- Closes the lower half of a connecting rod's big end round its crankpin.
- Datum: crankpin centre, on the joint face with the rod; x along the pin, y across, z away from the rod; mm.
- Crankpin: 35.95, hardened, ground and fed with oil. The rod is 21.8 wide.
- In the rod's joint face: M6 threads, 15 deep, at y = ±24.5; two 3 mm dowels at x = 6.5, y = ±22.5, standing out by 4.
- Room at the bottom of the stroke: an opening 26 along x and 68 along y, with its floor at z = 31.5.
- Load: inertia pulls the cap off the rod with about 2 kN at 3,000 rpm. The gas load goes into the rod's half.
- Two to a compressor: 40,000 a year.

Low moving mass keeps the inertia load down, and the pin is hard and oiled, so aluminium can run on it directly. The cap is forged flat in 6061-T6, with 5° draft, then faced, bored and drilled.

The bore is 36, for 0.05 play, and the metal outside it is 7 thick at mid-width, down to 4.5 where the spot faces for the screws cut into it. The outer radius of 25 stays clear of the floor at 31.5. Lugs reach to y = ±31.5, inside the 68 opening. Their screw seats are spot-faced at z = 12, square to the 6.4 holes; each screw carries half of the pull, about 1 kN.

The dowel holes are 3.03 wide and 6 deep, so the dowels slip in and never bottom. Both lie on the same side of the middle, so the cap goes on one way round only.

CAD program (CadQuery, mm):

```python
"""Rod cap."""

import cadquery as cq

SIDES = (-1, 1)  # along y, either side of the crankpin
CRANKPIN = 36
ROD_W = 21.8
BIG_END_R = 25
ROD_DRAFT = 5
LUG_Y = 31.5
CAP_H = 12
CAP_SCREW_Y = 24.5
CAP_HOLE = 6.4
CAP_SPOT = 11
DOWELS = [(6.5, s * 22.5) for s in SIDES]
DOWEL_HOLE = 3.03
DOWEL_DEPTH = 6


def big_end_half(lug, corner):
    """Half of the big end with its screw lugs."""
    bottom = -20
    profile = cq.Sketch().rect(2 * LUG_Y, lug - bottom).vertices().fillet(corner)
    lugs = (
        cq.Workplane("YZ", origin=(0, 0, (lug + bottom) / 2))
        .placeSketch(profile)
        .extrude(ROD_W / 2, both=True, taper=ROD_DRAFT)
    )
    upper = cq.Workplane("XY").box(2 * ROD_W, 80, 40, centered=(True, True, False))
    return (
        cq.Workplane("YZ")
        .circle(BIG_END_R)
        .extrude(ROD_W / 2, both=True, taper=ROD_DRAFT)
        .union(lugs)
        .intersect(upper)
    )


screws = [(0, s * CAP_SCREW_Y) for s in SIDES]

crankpin = cq.Workplane("YZ").circle(CRANKPIN / 2).extrude(ROD_W, both=True)
screw_holes = cq.Workplane("XY").pushPoints(screws).circle(CAP_HOLE / 2).extrude(CAP_H)
spot_faces = (
    cq.Workplane("XY", origin=(0, 0, CAP_H))
    .pushPoints(screws)
    .circle(CAP_SPOT / 2)
    .extrude(BIG_END_R)
)
dowel_holes = (
    cq.Workplane("XY").pushPoints(DOWELS).circle(DOWEL_HOLE / 2).extrude(DOWEL_DEPTH)
)

result = (
    big_end_half(CAP_H + 2, 3)
    .cut(crankpin)
    .cut(screw_holes)
    .cut(spot_faces)
    .cut(dowel_holes)
)
```
